This part closes the rod end of a double-acting cylinder, guides the rod and stops the piston. Datum: the barrel's mouth, depths measured inward.

- Rod: 32 mm. Barrel: steel, 92 mm outside, thread M85 x 2 to 16 mm deep, relief to 20, cone to 24, then an 80 mm bore.
- An 8 mm port opens into the bore, centred 38 mm deep. It must stay open when the piston stops, 42 mm deep.
- Outside the mouth, 10 mm is free.
- Stock seals: guide ring 32 x 35 x 9.7, rod seal 32 x 40 x 6, wiper 32 x 40 x 4, O-ring 75 x 3 with a 1.4 mm back-up ring.
- Pressure 210 bar, 89 kN outward; the piston arrives with up to 50 kN.
- Must come out for new seals with a pin spanner.
- Rain and cement grit; 200 a year.

Ductile iron turns cleanly and doesn't gall in the steel barrel's thread. Thread, sealing land, bore and inner grooves are cut in one chucking, which keeps them concentric.

From the inside outward:

- A nose of 68 mm, 9 mm long, stops the piston. It leaves a 6 mm ring of space in the bore, so the port stays open. The 50 kN presses on it with 18 MPa.
- A land of 79.92 mm carries the O-ring and back-up ring in a 5.5 mm groove, which lies in the plain bore beyond the cone.
- The M85 x 2 thread is 12 mm long. With half its cylinder as metal, 89,000 / 1,580 mm² = 56 MPa in shear.
- An 8 mm flange seats on the mouth, with four 6 mm spanner holes.

The bore is 32.5 mm, so the rod runs on the guide ring and not on iron. The rod seal follows it, and the wiper sits outermost against the grit.

The model, in FreeCAD:

```python
"""Gland. z = 0 is the nose's inner end, and z points outward: the barrel's mouth is at z = 42, so a depth in the barrel is 42 - z."""

import FreeCAD as App
import Part
from FreeCAD import Vector
from math import cos, radians, sin, tan

BORE, BARREL_D = 80, 92
GLAND_L = 50
GLAND_FLANGE = 8
GLAND_THREAD = 85
GLAND_NOSE_D, GLAND_NOSE_L, GLAND_LAND, GLAND_NECK, GLAND_BORE = 68, 9, 26, 4, 32.5
GLAND_RING = (75.2, 11.5, 17)
GUIDE_RING, ROD_SEAL, WIPER = (35, 5, 15), (40, 24, 30.3), (40, 43, 47)  # grooves in the gland
WIPER_MOUTH = 38
SPANNER_D = 6
SPANNER_DEEP = 6
GLAND_SPANNER = 68
POINT = 118  # drill point


def disc(d, z0, z1):
    """A round on the piece's axis."""
    return Part.makeCylinder(d / 2, z1 - z0, Vector(0, 0, z0))


def groove(d, z0, z1, outside):
    """An outside groove down to d."""
    return disc(2 * outside, z0, z1).cut(disc(d, z0, z1))


def drilled(d, depth, at, along):
    """A blind hole that ends in the drill's point."""
    hole = Part.makeCylinder(d / 2, depth, at, along)
    point = Part.makeCone(d / 2, 0, d / 2 / tan(radians(POINT / 2)), at + along * depth, along)
    return hole.fuse(point)


def rims(part, z, d=None):
    """The circular edges at height z, or the one of diameter d among them."""
    found = [e for e in part.Edges if isinstance(e.Curve, Part.Circle)
             and abs(e.Curve.Center.z - z) < 1e-4 and abs(e.Curve.Axis.z) > 0.99]
    return [e for e in found if abs(2 * e.Curve.Radius - d) < 1e-4] if d else found


DOWN = Vector(0, 0, -1)
GLAND_SHOULDER = GLAND_L - GLAND_FLANGE
GLAND_HOLES = [(GLAND_SPANNER / 2 * cos(radians(a)), GLAND_SPANNER / 2 * sin(radians(a))) for a in range(45, 360, 90)]

gland = disc(GLAND_NOSE_D, 0, GLAND_NOSE_L).multiFuse([
    disc(BORE - 0.08, GLAND_NOSE_L, GLAND_LAND),
    disc(GLAND_THREAD, GLAND_LAND, GLAND_SHOULDER - GLAND_NECK),
    disc(GLAND_THREAD - 3, GLAND_SHOULDER - GLAND_NECK, GLAND_SHOULDER),
    disc(BARREL_D, GLAND_SHOULDER, GLAND_L),
]).removeSplitter()
gland = gland.makeChamfer(1, rims(gland, GLAND_NOSE_L, BORE - 0.08) + rims(gland, GLAND_LAND, GLAND_THREAD) + rims(gland, GLAND_L))
gland = gland.cut(groove(*GLAND_RING, BARREL_D))
gland = gland.cut(disc(GLAND_BORE, 0, GLAND_L))
for seat in (GUIDE_RING, ROD_SEAL, WIPER, (WIPER_MOUTH, WIPER[2], GLAND_L)):
    gland = gland.cut(disc(*seat))
for x, y in GLAND_HOLES:
    gland = gland.cut(drilled(SPANNER_D, SPANNER_DEEP, Vector(x, y, GLAND_L), DOWN))

result = gland.removeSplitter()
Part.show(result)
```
